One half of the skin round a camera's turning yoke, visible from all sides in a white finish. It hides an arm, a belt and a pulley. Heights are from the floor; "out" is from the pan axis towards this side.

- The arm's plate has its inner face 40 out and a round top, radius 21.5 about height 166.3.
- The pulley's screw head ends 55.6 out at that height.
- Two hollow towers end at height 90, 14.6 out and 44.8 to each side, for 2.9 tapping screws from below.
- Two posts on the arm at height 125 can back the skin.
- A separate saddle piece covers the arm's inner face, 46 wide up to height 189, and the floor between the arms to a 43 radius. In its middle a notch at least 16.5 wide runs from the tilt axis, at height 166.3, up through its top edge.
- The lower edge turns inside a fixed collar of 61.5 radius, top at 75.6.
- The head, 70 wide, swings between the arms.
- Someone may push inward with 50 N at height 166, or pull outward.

Required: 4,000 a year.

The skin is seen from all sides and must resist both a push and a pull. The cover is moulded in PC-ABS, mostly 2.2 mm thick, as half a drum that rises over the arm.

At pulley height its outer radius is 59.2, which leaves 1.3 mm inside over the screw head. The skirt, 59.5 to 59.7, runs 1.8 mm clear of the collar.

Two bosses stand on the towers and take their screws from below. At the top a tongue 14.6 wide drops 3.3 mm behind the arm's upper edge and holds the cover against a pull. The arm's posts stop it 0.2 mm into a push.

The front and rear seams lean 0.6° in opposite directions. They draw from a two-plate mould without slides, and still close against a matching half.

CAD program (build123d, mm):

```python
"""Left cover, drawn towards +y, which is "out" here; z is the height from the floor. In the camera it stands turned half round the pan axis."""

import functools
import math
from build123d import *

BASE_R = 70.1
DECK_Z = 66
MOULD_DRAFT = 1
TILT_Z = 166.3
YOKE_R, YOKE_WAIST, YOKE_LEAN, YOKE_WALL, YOKE_SEAM = 60.3, 78.8, 0.75, 2.2, 0.05
YOKE_SKIRT = [(59.5, 69), (59.7, 77.1)]
RIDGE = 1.25  # depth of the chamfer round the arms and shoulders
CREST = [  # a quarter of the yoke's edge: bearing and height on the drum, width of the chamfer, and the point where the slope ends inside
    (0, 88.2, 2.9, (45.2, 0, 105.4)),
    (12, 88.1, 2.9, (44.2, 9.4, 105.4)),
    (23, 88, 2.8, (41.7, 17.4, 105.4)),
    (31, 88.9, 2.6, (39.3, 22.3, 105.5)),
    (38, 91.2, 2.3, (36.4, 27, 106.5)),
    (46, 96.6, 2, (32.9, 31.9, 109.5)),
    (53.3, 104.1, 1.9, (29.9, 35.5, 114.3)),
    (57.1, 110.5, 1.9, (28.6, 36.9, 119)),
    (58.4, 118, 1.9, (28.1, 37.3, 125)),
    (58.8, 131, 1.9, (27.8, 37.4, 136)),
    (59.3, 148, 1.9, (27.5, 37.6, 151)),
    (59.8, 164, 1.9, (27.2, 37.7, 165)),
    (60.4, 171.5, 1.8, (26.8, 37.8, 172)),
    (62.5, 177.5, 1.7, (25.4, 37.9, 178.3)),
    (66.7, 183, 1.6, (21.9, 37.9, 184.2)),
    (72.2, 187, 1.5, (17, 38, 188.6)),
    (81, 189.6, 1.4, (8.7, 38, 191.6)),
    (90, 190, 1.4, (0, 38, 192)),
]
GAP_HALF, GAP_LEAN, GAP_CORNER, SHOULDER_Z = 37.1, 0.6, 16, 105.4  # between the arms
SADDLE_R = 43
SADDLE_HALF = 23
SADDLE_TOP = 189
SADDLE_CORNER = 19
DISH_Z = 102.3
TOWER_Z = 90
COVER_SCREW = (44.8, 14.6)
COVER_HOOK = (14.6, 184.5)
COVER_PLAY = 0.2
ARM_Y = 40
SEAM_DRAFT = 0.6
CUT = Mode.SUBTRACT


def tan(angle):
    return math.tan(math.radians(angle))


def polar(r, angle):
    return r * math.cos(math.radians(angle)), r * math.sin(math.radians(angle))


def corners(x, y):
    return [(-x, -y), (x, -y), (x, y), (-x, y)]


def turned(*profile, axis=Axis.Z):
    """A body of revolution from (radius, height) corners."""
    points = [(r, 0, h) if axis == Axis.Z else (h, 0, r) for r, h in profile]
    return Solid.revolve(Face(Wire.make_polygon(points)), 360, axis)


def peg(d, root, tip, draft=MOULD_DRAFT):
    """A drafted boss or core pin along z, d across at its tip."""
    return turned((0, root), (d / 2 + abs(tip - root) * tan(draft), root), (d / 2, tip), (0, tip))


def oblong(w, h, r, plane):
    with BuildSketch(plane) as outline:
        RectangleRounded(w, h, r) if r else Rectangle(w, h)
    return outline.sketch


def blend(*sections):
    """Straight walls from each section to the next."""
    return Solid.make_loft([s.face().outer_wire() for s in sections], ruled=True)


def yoke_radius(z):
    return YOKE_R - (z - YOKE_WAIST) * tan(YOKE_LEAN)


def drum(wall=0):
    """All that lies within the skin's round outer face, carried up past the arms; with wall, within its inner face."""
    top, low = TILT_Z + 35, YOKE_SKIRT[0][1]
    skirt = [(yoke_radius(low - 1) - wall, low - 1)] if wall else [*YOKE_SKIRT, (YOKE_R, YOKE_WAIST)]
    return turned((0, skirt[0][1]), *skirt, (yoke_radius(top) - wall, top), (0, top))


@functools.cache
def crown(wall=0):
    """All that lies under the chamfer and the slope that run round shoulders and arms; with wall, under their inner face."""
    quarter = [(Vector(*polar(yoke_radius(z), a), z), wide, Vector(inner)) for a, z, wide, inner in CREST]
    flip = lambda rows, x, y: [(Vector(x * p.X, y * p.Y, p.Z), wide, Vector(x * q.X, y * q.Y, q.Z)) for p, wide, q in rows]
    rows = flip(quarter[:0:-1], 1, -1) + quarter[:-1] + flip(quarter[:0:-1], -1, 1) + flip(quarter[:-1], -1, -1)
    steps = [0]
    for k, row in enumerate(rows):
        steps.append(steps[-1] + (rows[(k + 1) % len(rows)][0] - row[0]).length)
    loop = lambda points: Edge.make_spline(points, periodic=True, parameters=steps)
    edge, curves = loop([row[0] for row in rows]), []
    for (point, wide, inner), step in zip(rows, steps):
        along = edge.tangent_at(point)
        outward = Vector(point.X, point.Y, 0).normalized()
        ridge = point + outward.cross(along) * wide - outward * RIDGE
        slope = (inner - ridge).normalized()
        under = along.cross(slope).normalized() * -wall
        turn = 360 * step / steps[-1] - 90
        rim = [ridge + under - slope * 4] if wall else [point + (point - ridge) * 0.8, ridge]
        curves.append([Vector(*polar(YOKE_R + 25, turn), DECK_Z - 10), *rim, inner + under + slope * 5, Vector(*polar(2, turn), TILT_Z - 30)])
    loops = [loop(list(points)) for points in zip(*curves)]
    bands = [Face.make_surface_from_curves(a, b) for a, b in zip(loops, loops[1:])]
    return Solid(Shell([Face(Wire([loops[0]])), *bands, Face(Wire([loops[-1]]))])).fix()


def gap(floor, wall=0):
    """The room between the arms; with wall, that much wider."""
    top = TILT_Z + 45
    half = lambda z: GAP_HALF + wall + (z - SHOULDER_Z) * tan(GAP_LEAN)
    with BuildPart() as room:
        with BuildSketch(Plane.YZ) as section:
            Polygon((-half(floor), floor), (half(floor), floor), (half(top), top), (-half(top), top), align=None)
            fillet(section.vertices().group_by(Axis.Y)[0], GAP_CORNER + wall)
        extrude(amount=BASE_R + 40, both=True)
    return room.part


def saddle_form(play=0):
    """The opening in the covers that the saddle fills."""
    low, wide = DISH_Z - 6, SADDLE_HALF - play
    with BuildPart() as form:
        with BuildSketch(Plane.XZ) as outline:
            Polygon((-wide - 1, low), (wide + 1, low), (wide - 0.1, SADDLE_TOP - play), (0.1 - wide, SADDLE_TOP - play), align=None)
            fillet(outline.vertices().group_by(Axis.Y)[-1], SADDLE_CORNER)
        extrude(amount=ARM_Y + 0.6, both=True)
        with BuildSketch(Plane.XY.offset(low)):
            Circle(SADDLE_R - play + 0.1)
        extrude(amount=30, taper=0.7)
        Box(2 * BASE_R, 2 * (ARM_Y + 0.5), 2 * TILT_Z + 100, mode=Mode.INTERSECT)
    return form.part


def past_seam(side):
    """What lies beyond the cover's seam at its +x end (1) or -x end (-1). The two seams lean opposite ways, so they have draft and still close."""
    return Pos(side * BASE_R, YOKE_SEAM, TOWER_Z) * Rot(-side * SEAM_DRAFT, 0, 0) * Box(2 * BASE_R, 2 * BASE_R, 2 * TILT_Z, align=(Align.CENTER, Align.MAX, Align.CENTER), mode=Mode.PRIVATE)


def cover_hook():
    """A tongue that reaches down in the saddle's notch, behind the arm's top: it holds the cover against a pull, as the arm's posts do against a push."""
    (wide, low), back = COVER_HOOK, ARM_Y - COVER_PLAY
    face = lambda z: GAP_HALF + (z - SHOULDER_Z) * tan(GAP_LEAN)
    return blend(*[oblong(wide + 2 * more, back - face(z) - lead, 0, Plane((0, (back + face(z) - lead) / 2, z))) for z, more, lead in ((low, 0, 0.3), (SADDLE_TOP, 0.1, 0))])


@functools.cache
def half_cover():
    """The half of the yoke's skin on the +y side."""
    with BuildPart() as room:
        add(drum(YOKE_WALL))
        add(crown(YOKE_WALL), mode=Mode.INTERSECT)
        add(gap(DISH_Z - 0.8, YOKE_WALL - 0.3), mode=CUT)
        with Locations(*corners(*COVER_SCREW)[2:]):  # bosses
            add(peg(6, SHOULDER_Z, TOWER_Z, 0.6), mode=CUT)
    with BuildPart() as cover:
        add(drum())
        add(crown(), mode=Mode.INTERSECT)
        add(gap(SHOULDER_Z), mode=CUT)
        add(room.part, mode=CUT)
        add(saddle_form(), mode=CUT)
        add(cover_hook())
        add([past_seam(1), past_seam(-1)], mode=CUT)
        with Locations(*corners(*COVER_SCREW)[2:]):
            add(peg(2.3, TOWER_Z, TOWER_Z + 9, 0.5), mode=CUT)
    return cover.part


result = half_cover()
```
